Two posts per fireplace, 2,000 a year, tie the cabinet's front panels to its sides. Inside each front corner, the panel's back face and the side's inner face meet at 80 degrees.

Heights are from the cabinet's underside. The base's rim reaches up to 25, and a shelf under the lid starts at 943. The upper front panel begins at 176, and the post travels with it when it is lowered on. From the corner, the panel runs only 26 mm inward before the opening for the door frame.

Tapping screws, ST4.2, come through the side 25 mm behind the panel's front face, at heights of 55, 162, 335, 615 and 895. The lower two also hold the lower panel. The post carries no weight, only the pull of the screws. The air around it is warm and dry.

A folded angle in 1.5 mm galvanised DX51D does this job. It gives the tapping screws more to bite than 1 mm sheet, and it spot-welds to the upper panel.

The fold is 80 degrees, so both legs lie flat. The front leg is 24 mm, which stays inside the 26 mm beside the door opening and leaves about 20 mm flat for the weld electrodes. The side leg is 33 mm, so the screw line keeps over 9 mm to its edge.

The post is 890 mm long and stands from 30 to 920, clear of the base's rim and the shelf.

The left and right corners are mirror images. I place the 3.2 mm pilot holes symmetrically about the middle: 55 and 895, 335 and 615, 162 and 788. The hole at 788 stays empty, but one part turned end for end now fits both corners.

CAD program (OpenSCAD, mm):

```openscad
// Corner post. z = 0 is its middle, 475 mm above the cabinet's underside; y = 0 is the front panels' front face.

$fn = 96;

HALF = 456.5;
TAPER = 10;
SKIN = 1;
PANEL = 1.5;
PILOT = 3.2;
POST_Z = 475;
POST_H = 890;
POST_LEG = 33;
POST_FOOT = 24;

// Half the jacket's width at y, so far outside its sides.
function half(y, out = 0) = HALF - y * tan(TAPER) + out / cos(TAPER);

POST_S = 25;
POST_ROWS = [for (i = [-3, -1, 1, 3]) POST_Z + i * 140];
LOW_PANEL_ROWS = [55, 162];

x = half(PANEL, -SKIN);
rows = concat(POST_ROWS, [LOW_PANEL_ROWS[1], 2 * POST_Z - LOW_PANEL_ROWS[1]]);

// Section of a bent sheet: the outer face runs through the corners
tip = [x - POST_LEG * sin(TAPER), PANEL + POST_LEG * cos(TAPER)];

// Both faces bend about one centre
bend = [x - 2 * PANEL * cos(TAPER) / (1 - sin(TAPER)), 3 * PANEL];
BEND_STEPS = 32;

function arc(r, start, end) = [
    for (i = [0 : BEND_STEPS])
        let (a = start + (end - start) * i / BEND_STEPS)
            bend + r * [cos(a), sin(a)]
];

section = concat(
    [[x - POST_FOOT, PANEL]],
    arc(2 * PANEL, -90, TAPER),
    [tip, tip - PANEL * [cos(TAPER), sin(TAPER)]],
    arc(PANEL, TAPER, -90),
    [[x - POST_FOOT, 2 * PANEL]]
);

module post() {
    linear_extrude(height = POST_H, center = true)
        polygon(section);
}

// A tapering side: y runs rearward along it, x points outward
module side() {
    translate([HALF, 0, 0])
        rotate([0, 0, TAPER])
            children();
}

module holes() {
    side()
        for (z = rows)
            translate([-6, POST_S, z - POST_Z])
                rotate([0, 90, 0])
                    cylinder(d = PILOT, h = 6);
}

difference() {
    post();
    holes();
}
```
